Nine cables leave the back of an electronics rack over its lower rear rail, and this part holds each one so that a tug does not reach its connector; 60 racks are built a year, for a dry cabinet indoors. The rail is a 10 mm square bar with M3 holes through it at x = 55 and 132 mm, measured from the rack's middle at the rail's mid-height, and the cables cross it at x = 11, 23, 37, 46, 71, 100, 113, 124 and 134 mm with diameters of 9, 8, 5, 5, 16, 6, 6, 3 and 4 mm. The rack's side plate stands at x = 150 mm, and a hood over the cards ends at x = -15 mm.

Ordinary cable ties can do the gripping if each cable has its own strip of metal to be tied to. I make that from 1.5 mm steel sheet, laser-cut, bent once and zinc plated, because a row of unequal windows costs nothing extra on a laser.

The upright leg is screwed to the rail through two 3.4 mm holes. The other leg reaches 30 mm backward, with its top 9 mm above the rail's middle, so the cables clear the rail's upper edge by 4 mm.

Ten windows, each 10 mm long, leave a 5 mm finger under every cable. A tie goes down one window and up the next. The windows are 4 to 24 mm wide, as the cables' spacing gives. They stop 7 mm short of the rear edge, and this closed rim joins the fingers and keeps a tie from slipping off. The comb ends at x = 147 mm, 3 mm from the side plate.

CAD program (FreeCAD, mm):

```python
"""Cable comb."""

import math
import FreeCAD as App
import Part
from FreeCAD import Vector

rack_w = 300
rack_bar = 10
lane_x = (11, 23, 37, 46, 71, 100, 113, 163, 124, 134)  # where the cables cross the rail; 163 is an earth wire that passes outside the rack and gets no finger
comb_t, comb_top, comb_l, comb_tie, comb_finger, comb_screws = 1.5, 9, 30, 18, 5, (55, 132)
clear = {3: 3.4}


def folded(x0, x1, t, length, top, bottom):
    """An angle of sheet from x0 to x1, bent once with an inner radius of t."""
    r = 2 * t  # outer radius
    c = math.sqrt(0.5)

    def bend(radius):
        return [Vector(x0, r + radius * y, top - r + radius * z) for y, z in ((0, 1), (-c, c), (-1, 0))]

    outer, inner = bend(r), bend(t)
    end_top, end_under = Vector(x0, length, top), Vector(x0, length, top - t)
    foot_outer, foot_inner = Vector(x0, 0, bottom), Vector(x0, t, bottom)
    edges = [
        Part.LineSegment(end_top, outer[0]).toShape(),
        Part.Arc(*outer).toShape(),
        Part.LineSegment(outer[2], foot_outer).toShape(),
        Part.LineSegment(foot_outer, foot_inner).toShape(),
        Part.LineSegment(foot_inner, inner[2]).toShape(),
        Part.Arc(*inner).toShape(),
        Part.LineSegment(inner[0], end_under).toShape(),
        Part.LineSegment(end_under, end_top).toShape(),
    ]
    return Part.Face(Part.Wire(edges)).extrude(Vector(x1 - x0, 0, 0))


def make_cable_comb():  # each cable that leaves the rack is tied to a finger
    left, right = -4, rack_w / 2 - 3
    comb = folded(left, right, comb_t, comb_l, comb_top, -rack_bar / 2)
    fingers = [left + comb_finger / 2, *sorted(x for x in lane_x if x < right), right - comb_finger / 2]
    cuts = []
    for a, b in zip(fingers, fingers[1:]):
        corner = Vector(a + comb_finger / 2, comb_tie - 5, comb_top - 2 * comb_t)
        slot = Part.makeBox(b - a - comb_finger, 10, 3 * comb_t, corner)
        cuts.append(slot.makeFillet(1, [e for e in slot.Edges if e.BoundBox.ZLength > comb_t]))
    for x in comb_screws:
        cuts.append(Part.makeCylinder(clear[3] / 2, 3 * comb_t, Vector(x, -comb_t, 0), Vector(0, 1, 0)))
    return comb.cut(cuts)


result = make_cable_comb()
Part.show(result)
```
